Background: a mains-driven turntable joint has a motor shaft that also carries its gear's oval cam. It turns at 2,500 rpm with up to 0.19 N m, and nothing passes through it.

Stations, measured back from the cam end:
- 0 to 4.8: flexible ball bearing on an oval of 19.8 × 19.2, four tangent arcs.
- 5.4 to 9.4: oil seal for a 20 mm shaft, which wants at least 45 HRC under its lip.
- 10.2 to 14.2: ball bearing 20×27×4, fitted from the cam end; it locates the shaft.
- 18.7 to 26.7: rotor, 15 bore, bonded on from the other end.
- 40.4 to 44.4: ball bearing 12×18×4.
- 49.8: outer face of a sensor magnet, 6 across and 2.5 thick. At least 1 mm of it must stand clear of steel.

The shop can grind only round surfaces. Quantity: 1,000 a year.

The seal sets the steel. Wear steel of 450 HB, about 47 HRC as sold, suits its lip without heat treatment. That also suits the oval: it can't be ground here, so it is finish-milled last, from the ground journals, and nothing distorts it afterwards.

The shaft is solid and 48.3 long. Its journals are 20.01 and 12.01, for a light press fit. The seal's track is 19.96, so the front bearing passes over it without a scratch.

A 21.8 collar, 4.5 long, stands between front bearing and rotor and stops both. The rotor's seat is 14.94, which leaves 0.06 for the bond. It is larger than the rear journal, so the rotor slides on from that end.

In the rear end a pocket 6.1 across and 1 deep centres the magnet. The other 1.5 stands out, clear of the steel, and ends at 49.8 as asked.

The part in build123d (millimetres):

```python
"""Camshaft of the joint called Square.

The cam end lies at z = 62. The stations run down from there, to the magnet's outer face at z = 12.2.
"""

import math
from collections import namedtuple
from functools import cache
from types import SimpleNamespace
from build123d import *

EDGE = 0.2  # break on every turned edge
BOND_GAP = 0.06  # on diameter, for retaining compound
BEARING_GRIP = 0.01  # k5 journals
SPIGOT = 1.5  # length of the flexspline's and the end plate's pilots
WALL = 0.8  # shoulders behind bearings and seals
RACE_GAP = 0.6  # on diameter, each side of the roller circle
SPRING_ROOM = 0.7  # fitted height of the wave spring
TURN_ROOM = 1  # air round the stator's end turns
FLOOR = 1.4  # of the rear covers under their screws
SHORT_POST = 4  # spacers between board and cover
CHIP_H = 1.0  # height of sensors and power chips
CODE_GAP = 0.4  # between sensor and code ring
CODE_TOP = 11
CODE_SEAT = 13.8  # the camshaft's shoulder for the motor code ring
BRAKE_FLOAT = 1  # of the brake's disc along its flats, each way
Screw = namedtuple("Screw", "standard d length")
Bearing = namedtuple("Bearing", "number bore od width")


def spaced(count, first=0):
    return [first + k * 360 / count for k in range(count)]


PLAIN = dict(collar_h=0, seal_w=0, root_w=0.8, spring_t=0.15, under_board=SHORT_POST)


def module(*tables, **sizes):
    """One type's sizes, and the heights that follow from them."""
    m = SimpleNamespace(**{key: value for table in (PLAIN, *tables, sizes) for key, value in table.items()})
    m.rim_top = m.face + m.rim_t
    m.ring_z = m.rim_top + m.spacer_t
    m.boss_top = m.face + m.boss_h
    m.gear_z = m.boss_top + 0.6
    m.gear_top = m.gear_z + m.gear_w
    m.ring_bore, m.inner_d = m.race_d + RACE_GAP, m.race_d - RACE_GAP
    m.lip_top = m.ring_top + m.collar_h
    m.seal_z = m.boss_top - m.seal_w
    m.front_z = m.seal_z - WALL - m.front.width
    m.stack_top = m.front_z - TURN_ROOM - m.end_turn
    m.stack_z = m.stack_top - m.stack
    m.plate_in = m.housing_z - m.dish
    m.rear_z = m.plate_in - 0.2 - m.rear.width
    m.spring_z = m.rear_z - SPRING_ROOM
    m.cup_seat = m.web_z + SPIGOT
    m.clamp_z = m.cup_seat - m.cup_boss_t - m.clamp_t
    m.board_top = m.board_z + m.board_t
    m.code_z = m.board_top + CHIP_H + CODE_GAP
    m.plate_back = m.board_top + m.post_h
    m.floor_top = m.board_z - m.under_board
    m.foot = m.board_z - SHORT_POST - FLOOR
    return m


MINI = module(
    name="Mini", shared={},
    # outside
    body_d=40, housing_z=18, face=37.3, rim_t=1.4, spacer_t=0, ring_d=40, ring_top=50.2, inner_top_d=30.6, inner_top=54.7,
    out_d=31, out_z=54.7, top=57.5, bore=6, bore_edge=0.5, recess_d=20, recess=0.3,
    side_thread=2, side_angles=spaced(8, 22.5), side_z=32.4, side_depth=3.5,
    ring_pcd=35.5, ring_angles=spaced(8, 22.5), ring_screw=Screw("ISO7045", 1.6, 14), ring_sink=1.3, ring_pocket=3.4,
    out_pcd=27, out_angles=[a for a in spaced(12) if a % 90], out_thread=2, out_screw=Screw("ISO7045", 1.6, 3), out_sink=1.6, out_pocket=4.2,
    # output bearing
    race_d=28, race_z=46.2, roller=2.5, rollers=28, root_w=0.5, inner_z=43.8, lip_od=30.8, lip_w=1.6, plug_at=56.25, plug_d=3.5, plug_length=5.4, pin_d=1.5, pin_length=10, pin_out=3.5,
    # size 8 gear
    gear_size=8, cup_id=20, cup_wall=0.15, band_d=20.9, gear_w=3.5, cam=(14.8, 14.4), balls=17, boss_d=24, boss_h=2, cord=0.6,
    web_z=49.2, cup_boss_d=14.6, cup_boss_t=2, clamp_t=1, cup_pcd=11.4, cup_count=8, cup_screw=Screw("ISO4762", 1.6, 5), pilot_d=20,
    # motor; its sealed front bearing keeps the gear's grease out
    stator_d=30, stator_bore=18, stack=10.5, end_turn=1.8, rotor_bore=14, key_at=75, front=Bearing("6702", 15, 21, 4), rear=Bearing("6701", 12, 18, 4),
    tube_d=8, tube_seal=(11, 2), tube_bearing=Bearing("MR117", 7, 11, 3), dish=0, plate_rim=0,
    # rear end
    cover_wall=1, post_pcd=33.4, post_angles=spaced(3, 15), post_af=3, post_h=8, post_thread=5, cover_screw=Screw("ISO4762", 1.6, 4),
    board_d=37.4, board_z=7, board_t=1, board_bore=9.2, code_d=(15, 17.4, 23.4), code_thread=11, pole_pairs=25,
    motor_pin_pcd=26, phase_angles=(160, 172, 184), sensor_angles=(282, 292), motor_pin=0.8,
    pad_at=225, pad_pcd=23, pad=(7.5, 11.5), sockets=[("socket", 75)],
    rated=1.65, peak=3.3, rpm=59, payload=1.5)
SIZE_17 = dict(
    shared=dict.fromkeys(["end plate", "rear bearing inner", "rear bearing outer", "front bearing inner", "front bearing outer", "wave spring", "shaft seal",
                          "flexible bearing", "clamp ring", "rollers", "lip seal", "lower O-ring", "upper O-ring", "motor code ring", "driver board",
                          "power socket", "bus socket", "brake socket", "pin socket", "short spacer", "thermal pad", "cover screw", "loading plug", "lead sleeve", "flexspline screw"], "Size 17"),
    body_d=70, rim_t=2.5, race_d=54, roller=3, rollers=44, lip_od=57, lip_w=1.9, plug_d=4.5, plug_length=7.4, pin_d=2, pin_out=5,
    gear_size=17, cup_id=42, cup_wall=0.3, band_d=43.6, gear_w=6.2, cam=(29.8, 28.9), balls=23, boss_d=46, boss_h=2, cord=1,
    cup_boss_d=30, cup_boss_t=2.5, clamp_t=1.5, cup_pcd=24, cup_count=12, cup_screw=Screw("ISO4762", 3, 8),
    stator_d=54, stator_bore=33, end_turn=2.1, rotor_bore=27, key_at=45, front=Bearing("6706", 30, 37, 4), rear=Bearing("6705", 25, 32, 4), spring_t=0.25, dish=1.5, plate_rim=2.5,
    cover_wall=1.5, post_pcd=59.5, post_angles=spaced(4), post_af=4.5, post_thread=9, cover_screw=Screw("ISO7380", 2.5, 4),
    board_d=66, board_z=6.9, board_t=1.6, board_bore=19.2, under_board=3, code_d=(26.4, 28, 34), code_thread=23, pole_pairs=38,
    motor_pin_pcd=48.4, phase_angles=(203, 225, 247), sensor_angles=(300, 308), motor_pin=1.5,
    inner_socket=("brake socket", 335, 28.5), brake_pcd=41.5, brake_screws=spaced(3, 90), brake_screw=Screw("ISO4762", 2, 16),
    pad_at=225, pad_pcd=37, pad=(6, 28), sockets=[("power socket", 45), ("bus socket", 117), ("bus socket", 149)], rpm=25)
FLANGED = module(
    SIZE_17, name="Flanged",
    # outside
    face=60, spacer_t=5, ring_d=71, ring_top=84.5, inner_top_d=53.4, inner_top=91.5, out_d=54, out_z=91.5, top=98.5, bore=9, bore_edge=0.3,
    flange_d=96, flange_pcd=87, flange_hole=3.4, dowel_d=4, dowel_angles=spaced(2, 112.5),
    ring_pcd=65, ring_angles=spaced(8), ring_screw=Screw("ISO4762", 2.5, 30), ring_sink=3.5, ring_pocket=5,
    out_pcd=44, out_angles=[a + side for a in spaced(4) for side in (-15, 15)], out_thread=3, out_screw=Screw("ISO4762", 3, 8), out_sink=3.3, out_pocket=6.2,
    pilot_d=31.5, pilot_h=3, disc_d=22.5, disc_top=98, disc_pcd=17, disc_angles=spaced(6, 15), disc_screw=Screw("ISO4762", 2, 8), disc_pocket=4.1,
    # inside and behind the flange
    housing_z=32.5, race_z=78, inner_z=74, plug_at=247.5, pin_length=12, web_z=84, boss_h=3, seal_w=4, stack=17, disc_z=92, spline_pin=(3, 6), spline_pin_angles=spaced(2, 22.5),
    tube_d=12, tube_seal=(18, 3), tube_bearing=Bearing("6700", 10, 15, 4), post_h=19,
    brake_d=46, brake_coil=9, brake_leaf=1.5, brake_flats=23.5,
    rated=31, peak=66, payload=30)
SQUARE = module(
    name="Square", shared={},
    # outside
    side=62.6, relief=20.3, relief_r=5.2, corner=24.6, flange_z=40.6, flange_top=50.5, mount_pcd=70, mount_thread=4,
    body_d=62, housing_z=21.8, plate_rim=3, face=54.6, rim_t=1.7, spacer_t=0, ring_d=62, ring_top=69.5, collar_d=48.5, collar_h=1, inner_top_d=41.4, inner_top=72.7,
    out_d=45.5, out_z=72.7, top=82.7, ring_pcd=55, ring_angles=spaced(4), ring_screw=Screw("ISO4762", 3, 20), ring_sink=0,
    out_pcd=37.5, out_angles=[a + side for a in spaced(3) for side in (-30, 0, 30)], out_thread=3,
    tie=(17.4, -27), tie_screw=Screw("ISO4762", 3, 25), notch=(14.1, -23.5), notch_h=5.5,
    box_w=25.5, box_h=32, box_z=16.6, box_depth=6, lid_t=6, lid_pocket=6, lid_pocket_r=2.7, lid_sink=2.5, box_pitch=(19, 25.5), lid_screw=Screw("ISO4762", 2.5, 14),
    power_d=6.5, power_z=11, signal_d=6, signal_z=22,
    # inside
    race_d=42, race_z=65, roller=3, rollers=34, inner_z=62.4, lip_od=45, lip_w=1.9, plug_at=135, plug_d=4.5, plug_length=9.4, pin_d=1.5, pin_length=10, pin_out=6,
    gear_size=11, cup_id=27.6, cup_wall=0.25, band_d=28.7, gear_w=4.8, cam=(19.8, 19.2), balls=19, boss_d=33, boss_h=2, cord=1,
    web_z=68, cup_boss_d=17.8, cup_boss_t=2.5, clamp_t=1.5, cup_pcd=12, cup_count=6, cup_screw=Screw("ISO4762", 3, 10), pilot_d=30,
    stator_d=50, stator_bore=27, stack=8, end_turn=3.5, rotor_bore=15, seal_w=4, front=Bearing("6704", 20, 27, 4), rear=Bearing("6701", 12, 18, 4), dish=0, tube_d=0,
    post_pcd=32, post_angles=spaced(3, 90), post_af=3.5, post_h=6, post_thread=4, board_screw=Screw("ISO7045", 2, 5),
    board_d=40, board_z=9.2, board_t=1.6, magnet=(6, 2.5), magnet_out=1.5, cover_floor=3, inner_socket=("encoder socket", 270, 14),
    # in the cable box
    clamp_wall=5.5, box_wall=2.5, partition=1.5, signal_room=(5, 10.5), room_half=10, earth_nook=(6, 14), room_depth=4.2, grommet_wall=1, grommet_squeeze=0.9, guard=5,
    phase_hole=(8, 25.2), window_d=3.5, core_d=1.3, channel_z=11, earth=(2.6, 27.3), earth_screw=Screw("ISO4762", 3, 5), earth_washer=(3.2, 6, 0.4), lug_t=0.5,
    rated=8, peak=11, rpm=25, payload=8)
UP = (Align.CENTER, Align.CENTER, Align.MIN)


def broken(section):
    """The section with a chamfer on each square outside corner."""
    section = [p for p, q in zip(section, section[1:] + section[:1]) if math.dist(p[:2], q[:2]) > 1e-6]
    points = [Vector(p[0] / 2, p[1]) for p in section]
    sense = sum(a.cross(b).Z for a, b in zip(points, points[1:] + points[:1]))
    out = []
    for k, p in enumerate(points):
        back, on = points[k - 1] - p, points[(k + 1) % len(points)] - p
        size = section[k][2] if len(section[k]) > 2 else min(EDGE, back.length / 2.5, on.length / 2.5)
        if size and p.X and abs(back.dot(on)) < 1e-6 and on.cross(back).Z * sense > 0:
            out += [p + back.normalized() * size, p + on.normalized() * size]
        elif abs(on.cross(back).Z) > 1e-9:
            out.append(p)
    return [(round(2 * p.X, 4), round(p.Y, 4)) for p in out]


def half_section(section):
    with BuildSketch(Plane.XZ) as sketch:
        Polygon(*[(d / 2, z) for d, z in section], align=None)
    return sketch.sketch


def oval(major, minor, z=0):
    """The wave generator's outline: four tangent arcs."""
    with BuildSketch(Plane.XY.offset(z)) as sketch:
        with BuildLine():
            for start, end, radius in oval_arcs(major, minor):
                RadiusArc(start, end, -radius)
        make_face()
    return sketch.sketch


def oval_arcs(major, minor):
    shift = (major - minor) / 2 / (2 - math.sqrt(2))
    small, large = major / 2 - shift, minor / 2 + shift
    x, y = shift + small / math.sqrt(2), small / math.sqrt(2)
    corners = [(x, -y), (x, y), (-x, y), (-x, -y)]
    return [(corners[k], corners[(k + 1) % 4], (small, large)[k % 2]) for k in range(4)]


def shaft_end(m):
    return m.code_z + m.magnet_out if m is SQUARE else CODE_TOP + 0.3


def seal_land(m):
    """Diameter and start of the land ahead of the front journal; the bearing passes over it without a mark."""
    return m.front.bore - 0.04, m.front_z + m.front.width + 0.2


def camshaft_section(m, stock=0):
    """stock: left on the diameter of journals and land for grinding."""
    front, rear, land, land_z = m.front.bore + BEARING_GRIP + stock, m.rear.bore + BEARING_GRIP + stock, seal_land(m)[0] + stock, seal_land(m)[1]
    collar, seat, stub, rear_top, end = m.front.bore + 1.8, m.rotor_bore - BOND_GAP, m.rear.bore - BOND_GAP, m.rear_z + m.rear.width, shaft_end(m)
    tail = [(m.code_thread, end), (m.code_thread, CODE_SEAT), (stub, CODE_SEAT)] if m.tube_d else [(stub, end)]
    cam = m.cam[0] + 0.1
    outside = [*tail, (stub, m.rear_z), (rear, m.rear_z + 0.3), (rear, rear_top), (seat, rear_top), (seat, m.stack_top), (collar, m.stack_top), (collar, m.front_z),
               (front, m.front_z), (front, land_z - 0.2), (land, land_z), (land, m.gear_z - 0.5), (cam, m.gear_z - 0.2), (cam, m.gear_top, 0.5)]
    if m is SQUARE:
        pocket, depth = m.magnet[0] + 0.1, m.magnet[1] - m.magnet_out  # the magnet stands clear of the steel
        return broken([*outside, (0, m.gear_top), (0, end + depth), (pocket, end + depth), (pocket, end)])
    (seal_od, seal_w), bore = m.tube_seal, m.tube_d + (0.8 if m is MINI else 1)
    return broken([*outside, (seal_od, m.gear_top), (seal_od, m.gear_top - seal_w), (bore, m.gear_top - seal_w), (bore, end)])


def brake_z(m):
    """Rear face of the brake's disc."""
    return m.plate_back - m.brake_coil - 2 * m.brake_leaf


def flats_top(m):
    return brake_z(m) + 2 * m.brake_leaf + BRAKE_FLOAT


def camshaft(m):
    """The oval lifts the teeth by one module."""
    with BuildPart() as part:
        revolve(half_section(camshaft_section(m)), Axis.Z)
        with BuildSketch(Plane.XY.offset(m.gear_z)):
            Circle(m.front.bore)
            add(oval(*m.cam), mode=Mode.SUBTRACT)
        extrude(amount=m.gear_w, mode=Mode.SUBTRACT)
        if m is FLANGED:  # two flats drive the brake's disc
            with Locations(*[(0, side * (m.brake_flats / 2 + 1), 0) for side in (1, -1)]):
                Box(m.rear.bore, 2, flats_top(m), align=UP, mode=Mode.SUBTRACT)
    return part.part


@cache
def make_square_camshaft():
    return camshaft(SQUARE)


result = make_square_camshaft()
```
